A polyurethane-covered roller holds carrier tape down on two feed wheels and is turned by the tape alone. Design the rigid body inside its tyre.

- Tyre: 22 mm inside, 30 mm outside, 80 mm long. It must not creep on the body.
- Two ball bearings, 8 × 16 × 5 mm, lie flush in the ends, at 0 to 5 and 75 to 80 mm from the front face. Their outer rings turn with the body and must not move inward.
- A fixed axle, 10 mm thick, passes between the bearings without touching.
- Arms stand at both ends, with 82 mm between them.
- The nip force is up to 20 N. One wheel is near the roller's rear end; the other may press anywhere along it, depending on tape width.
- The tape moves 20 mm at a time, 2,400 times an hour.
- Room temperature, occasional alcohol. 150 are needed each year.

What is wanted is a stiff tube with two bearing seats in line. It is turned from 6061 bar and anodised.

**Outside.** A plain 22 mm cylinder, 80 mm long, gives the tyre its whole length to bond to. It leaves 1 mm to the arm at each end.

**Inside.** The through bore is 14 mm, 2 mm clear of the axle all round. At each end it opens to 15.99 mm, 5 mm deep, so the bearing sits flush and its outer ring grips lightly. The step down to 14 mm is 1 mm high and stops the ring from moving inward. A 0.5 mm lead-in helps to start each bearing square.

**Strength.** The wall is 4 mm, and 3 mm round the bearings. With 20 N at mid-length the moment is 20 × 75 / 4 = 375 N·mm; on 874 mm³ that is 0.4 MPa. Aluminium is ample, and steel would only add mass for the tape to start and stop at every step.

The model, in build123d:

```python
"""Roller core."""

from build123d import *

TIGHT = 0.01  # taken off the seat of a bearing's outer ring, M7
ROLLER_CORE_D = 22
ROLLER_L = 80
DOWN = Rot(180, 0, 0)
SINKING = (Align.CENTER, Align.CENTER, Align.MAX)


def drill(places, d, depth):
    with Locations(*places):
        Cylinder(d / 2, depth, align=SINKING, mode=Mode.SUBTRACT)


def lead_in(places, bore, width):
    with Locations(*places):
        Cone(bore / 2 - 0.5, bore / 2 + width, width + 0.5, align=SINKING, mode=Mode.SUBTRACT)


def bearing_bore(places, outer, width):
    drill(places, outer - TIGHT, width)
    lead_in(places, outer - TIGHT, 0.5)


def outline(points, plane=Plane.XY):
    """A sketch through the corners; a third number rounds that corner."""
    corners = [p[:2] for p in points]
    turn = sum(a[0] * b[1] - b[0] * a[1] for a, b in zip(corners, corners[1:] + corners[:1]))
    with BuildSketch(plane) as sketch:
        Polygon(*(corners if turn > 0 else corners[::-1]), align=None)
        for x, y, radius in (p for p in points if len(p) == 3):
            fillet(sketch.vertices().sort_by_distance((x, y, 0))[0], radius)
    return sketch.sketch


def stepped(start, *steps, bore=0, ends=(0.5, 0.5)):
    """Half section of a turned piece: from z = start, each step is a diameter and the z where it ends. Both ends are chamfered."""
    points, z = [], start
    for d, end in steps:
        points += [(d / 2, z), (d / 2, end)]
        z = end
    (r0, _), (r1, _), (c0, c1) = points[0], points[-1], ends
    first = [(r0 - c0, start), (r0, start + c0)] if c0 else points[:1]
    last = [(r1, z - c1), (r1 - c1, z)] if c1 else points[-1:]
    return outline([(bore / 2, start), *first, *points[1:-1], *last, (bore / 2, z)], Plane.XZ)


with BuildPart() as part:
    revolve(stepped(0, (ROLLER_CORE_D, ROLLER_L), bore=14), Axis.Z)
    bearing_bore([DOWN, Pos(0, 0, ROLLER_L)], 16, 5)

result = part.part
```
